- Holds the gripper's electric socket and air coupling at a robot's wrist, and the clip that relieves their lines.
- Datum: wrist pivot; x forward, y left, z up.
- Hangs under the wrist housing's floor, at z -86. Its two M6 threads are at (174, 140) and (205, 203). It is 93 thick, and its left edge runs at y 216 from x 175 to 285.
- Socket and coupling face forward at x 238, with centres at y 240 and 268, z -66. Both have M16 threads and nuts 19 across flats.
- The cable clip sits at (85, 250), with its M6 screw at (85, 233).
- A reducer, 236 across, hangs at (260, 0).
- Loads are hand force on the plugs and the tug of the moving lines. Splashes.
- 300 a year.

The connectors sit outside the floor's edge and look forward, while the screws are under it. A flat plate with one upright tab joins them. At 300 a year that is laser-cut S235 with a single bend and no tool of its own.

Sheet of 4 mm stays stiff when someone pulls a plug. The tab is 60 wide and 38 high. Its two 16.25 mm holes stand 24 above the plate's underside, so the nuts clear the inside of the bend. These holes are drilled after bending, which would otherwise pull them out of round.

Beside the tab the plate stops 18 mm short of the tab's front face, which is 10 mm before the bend begins, so the sheet doesn't tear at the corner. The plate begins at y 126 and passes the reducer with more than 10 mm to spare. It is tumbled, then powder coated.

The part in build123d (millimetres):

```python
"""Wrist bracket. x and y start at the wrist pivot, z at the plate's underside, 90 below the pivot."""

import math
from collections import namedtuple
from functools import cache
from build123d import *

def polar(r, angle, centre=(0, 0)):
    return centre[0] + r * math.cos(math.radians(angle)), centre[1] + r * math.sin(math.radians(angle))


def bolt_circle(d, count, first=0, centre=(0, 0)):
    return tuple(polar(d / 2, first + 360 * k / count, centre) for k in range(count))


FLANGE_DOWN = 185
DRAFT = 1.5
STOCK = 4
LEAD_IN = 1
PITCH = {3: 0.5, 4: 0.7, 5: 0.8, 6: 1, 8: 1.25, 10: 1.5, 12: 1.75, 16: 2}
CLEARANCE = {3: 3.4, 4: 4.5, 5: 5.5, 6: 6.6, 8: 9, 10: 11, 12: 13.5, 16: 17.5}
DRILL_POINT, CUTTER = 118, 20
SNUG = 0.02
RIM_BREAK, RIM_TIP = 1, 1.5  # the chamfer round a faced boss, wide enough for the casting's scatter, and how deep its cutter's point runs
DOWEL_FLOAT = 1  # each way along the slot that takes a reducer's dowel
FLANGE_MOTOR_ANGLE = 98
Reducer = namedtuple("Reducer", "name ratio length body flange_d flange pilot case_holes case_screw carrier_d carrier race spigot out_holes out_screw dowel sun cranks spur tube kg drain", defaults=[0])
FLANGE_REDUCER = Reducer("hollow two-stage cycloidal reducer, size 50C, 32.5 to 1, 490 N m", 32.5, 71, 236, 236, (3, 63), 200, bolt_circle(218, 8, FLANGE_MOTOR_ANGLE + 22.5), 8,
                         160, 56, 10, (70, 5), bolt_circle(128, 6, 15), 10, (8, polar(64, 45)), 58, 53, (58, 68), 40, 15, 189)
FLANGE_THICK = 32
WRIST_OUTPUT = FLANGE_THICK - FLANGE_DOWN
WRIST_UNDER = WRIST_OUTPUT + FLANGE_REDUCER.flange[1]
WRIST_BRACKET_HOLES = ((174, 140), (205, 203))
Clip = namedtuple("Clip", "d screw run arc grams")
ARM_CLIP = Clip(18, 17, 7.85, 296, (12.4, 2.5))
SHEET = 4
WRIST_CLIP, WRIST_TAB, WRIST_OUTLETS = (85, 250), 238, ((240, -66), (268, -66))


def belt_normal(a, ra, b, rb):
    """The way that the straight run from one round to the next looks."""
    return math.degrees(math.atan2(b[1] - a[1], b[0] - a[0]) - math.acos(max(-1, min(1, round((ra - rb) / math.dist(a, b), 12)))))


def outline(rounds, inset=0.0):
    """The line that a belt takes about the rounds."""
    circles = []
    for k, item in enumerate(rounds):
        if not isinstance(item, tuple):
            (xa, ya, ra), (xb, yb, rb) = rounds[k - 1], rounds[(k + 1) % len(rounds)]
            span = math.dist((xa, ya), (xb, yb))
            turn = math.acos(((ra + item) ** 2 + span ** 2 - (rb + item) ** 2) / (2 * (ra + item) * span))
            item = (*polar(ra + item, math.degrees(math.atan2(yb - ya, xb - xa) - turn), (xa, ya)), -item)
        circles.append((item[:2], item[2] - inset))
    pairs = list(zip(circles, circles[1:] + circles[:1]))
    normals = [belt_normal(*a, *b) for a, b in pairs]
    edges = []
    for k, ((a, ra), (b, rb)) in enumerate(pairs):
        swing = (normals[k] - normals[k - 1]) % 360 - 360 * (ra < 0)
        edges.append(Edge.make_three_point_arc(*(polar(ra, normals[k - 1] + swing * share, a) for share in (0, 0.5, 1))))
        if math.dist(start := polar(ra, normals[k], a), end := polar(rb, normals[k], b)) > 1e-3:
            edges.append(Edge.make_line(start, end))
    return Wire(edges)


def slab(rounds, z0, z1, edge=0, on=Plane.XY, draft=DRAFT, inset=0.0):
    """A drafted plate, widest at z0, its far edge rounded."""
    wires = [on.offset(z) * outline(rounds, inset + abs(z - z0) * math.tan(math.radians(draft))) for z in (z0, z1)]
    plate = Solid.make_loft(wires, ruled=True)
    far = plate.faces().filter_by(on).sort_by(Axis(on.origin, on.z_dir * (z1 - z0)))[-1]
    return plate.fillet(edge, far.edges()) if edge else plate


def revolved(points, on=Plane.XY):
    with BuildPart() as ring:
        with BuildSketch(Plane.XZ):
            Polygon(*(p for k, p in enumerate(points) if math.dist(p, points[k - 1]) > 1e-6), align=None)
        revolve(axis=Axis.Z)
    return ring.part if on is Plane.XY else on * ring.part


Faced = namedtuple("Faced", "name on d inner rim", defaults=[0, 0])  # rim: the diameter of the cast boss, whose edge is chamfered
Flat = namedtuple("Flat", "name on wide high")
Broken = namedtuple("Broken", "name on long")  # a chamfer on the edge along the plane's y, with the metal toward -x
Notched = namedtuple("Notched", "name on wide long")  # a flat that a cutter's side makes, reaching in from the plane's +x
Bored = namedtuple("Bored", "name on d depth cored top lead", defaults=[0, 0, LEAD_IN])
Slotted = namedtuple("Slotted", "name on d depth")  # for a dowel of that diameter, along the plane's x
Drilled = namedtuple("Drilled", "name on points d depth mouth", defaults=[0])
Sunk = namedtuple("Sunk", "name on points d depth mouth", defaults=[0])
Reamed = namedtuple("Reamed", "name on points d depth mouth", defaults=[0])
Tapped = namedtuple("Tapped", "name on points d depth fine mouth", defaults=[0, 0])


def pilot(holes):
    """Diameter and full depth of the drill that a hole starts with."""
    if isinstance(holes, Tapped):
        pitch = holes.fine or PITCH[holes.d]
        return round(holes.d - pitch + 0.01, 1), holes.depth + math.ceil(3 * pitch)
    return (holes.d - 0.15, holes.depth) if isinstance(holes, Reamed) else (holes.d, holes.depth)


def drill_tip(d):
    return d / 2 / math.tan(math.radians(DRILL_POINT / 2))


def flat_bottomed(holes):
    return isinstance(holes, Sunk) or pilot(holes)[0] > 25


def slot_outline(slot):
    return [(way * DOWEL_FLOAT, 0, (slot.d + SNUG) / 2) for way in (-1, 1)]


def chips(feature):
    """What a feature takes out of the piece."""
    if isinstance(feature, Flat):
        return [feature.on * Solid.make_box(feature.wide, feature.high, STOCK + 1, Plane((-feature.wide / 2, -feature.high / 2, 0)))]
    if isinstance(feature, Broken):
        wedge = Wire.make_polygon([(x - RIM_BREAK, -feature.long / 2, z) for x, z in ((-1, 1), (RIM_TIP, -RIM_TIP), (2 * RIM_TIP + 1, 1))])
        return [feature.on * Solid.extrude(Face(wedge), (0, feature.long, 0))]
    if isinstance(feature, Notched):
        return [feature.on * slab([(way * feature.long / 2, CUTTER / 2, CUTTER / 2) for way in (-1, 1)], -feature.wide / 2, feature.wide, on=Plane.YZ, draft=0)]
    if isinstance(feature, Slotted):
        return [feature.on * Solid.extrude(Pos(0, 0, 1) * Face(outline(slot_outline(feature))), (0, 0, -1 - feature.depth))]
    r = feature.d / 2
    if isinstance(feature, Faced):
        broken = [(feature.rim / 2 - RIM_BREAK + k * RIM_TIP, -deep) for k, deep in enumerate((0, RIM_TIP, 0)) if feature.rim]
        return [revolved([(feature.inner / 2, 0), *broken, (r, 0), (r, STOCK + 1), (feature.inner / 2, STOCK + 1)], feature.on)]
    if isinstance(feature, Bored):
        return [revolved([(0, 0.5 - feature.top), (r + feature.lead + 0.5, 0.5 - feature.top), (r, -feature.top - feature.lead), (r, -feature.depth), (0, -feature.depth)], feature.on)]
    d, deep = pilot(feature)
    point = [(0, -deep)] if flat_bottomed(feature) else [(web, -deep - drill_tip(d - 0.1)) for web in (0.05, 0)]
    mouth = [(r + feature.mouth + 1, 1), (r, -feature.mouth)] if feature.mouth else [(r, 1)]
    hole = revolved([(0, 1), *mouth, (r, -feature.depth), (d / 2, -feature.depth), (d / 2, -deep), *point])
    return [feature.on * (Pos(at) * hole) for at in feature.points]


def machined(blank, features):
    with BuildPart() as piece:
        add(blank)
        for feature in features:
            add(chips(feature), mode=Mode.SUBTRACT, clean=False)
    return piece.part


BEND_R, BEND_RELIEF = 4, 18
WRIST_BRACKET = (60, (126, 284), 224, 38)  # rear edge, sides, where the tab starts, its height
WRIST_BRACKET_Z = WRIST_UNDER + STOCK - SHEET
WRIST_BRACKET_OUTLETS = Drilled("outlets", Plane.YZ.offset(WRIST_TAB), tuple((y, z - WRIST_BRACKET_Z) for y, z in WRIST_OUTLETS), 16.25, SHEET + 1)
WRIST_CLIP_HOLE = (WRIST_CLIP[0], WRIST_CLIP[1] - ARM_CLIP.screw)


def bent_angle(corner, run, rise, sides, thick=SHEET, radius=BEND_R):
    """A sheet with one square bend: a leg along x from the corner, and one upright."""
    way = math.copysign(1, run)
    with BuildPart() as angle:
        with BuildSketch(Plane.XZ.offset(-sides[1])) as side:
            Polygon(*[(corner, 0), (corner + run, 0), (corner + run, thick), (corner + way * thick, thick), (corner + way * thick, rise), (corner, rise)][::int(way)], align=None)
            fillet(side.vertices().sort_by_distance((corner + way * thick, thick, 0))[0], radius)
            fillet(side.vertices().sort_by_distance((corner, 0, 0))[0], radius + thick)
        extrude(amount=sides[1] - sides[0])
    return angle.part


@cache
def make_wrist_bracket():
    rear, (near, far), tab, high = WRIST_BRACKET
    with BuildPart() as bracket:
        add(bent_angle(WRIST_TAB, rear - WRIST_TAB, high, (tab, far)))
        with Locations((rear, near)):
            Box(WRIST_TAB - BEND_RELIEF - rear, tab - near, SHEET, align=Align.MIN)
        with Locations(*WRIST_BRACKET_HOLES, WRIST_CLIP_HOLE):
            Hole(CLEARANCE[6] / 2)
    return machined(bracket.part, [WRIST_BRACKET_OUTLETS])


result = make_wrist_bracket()
```
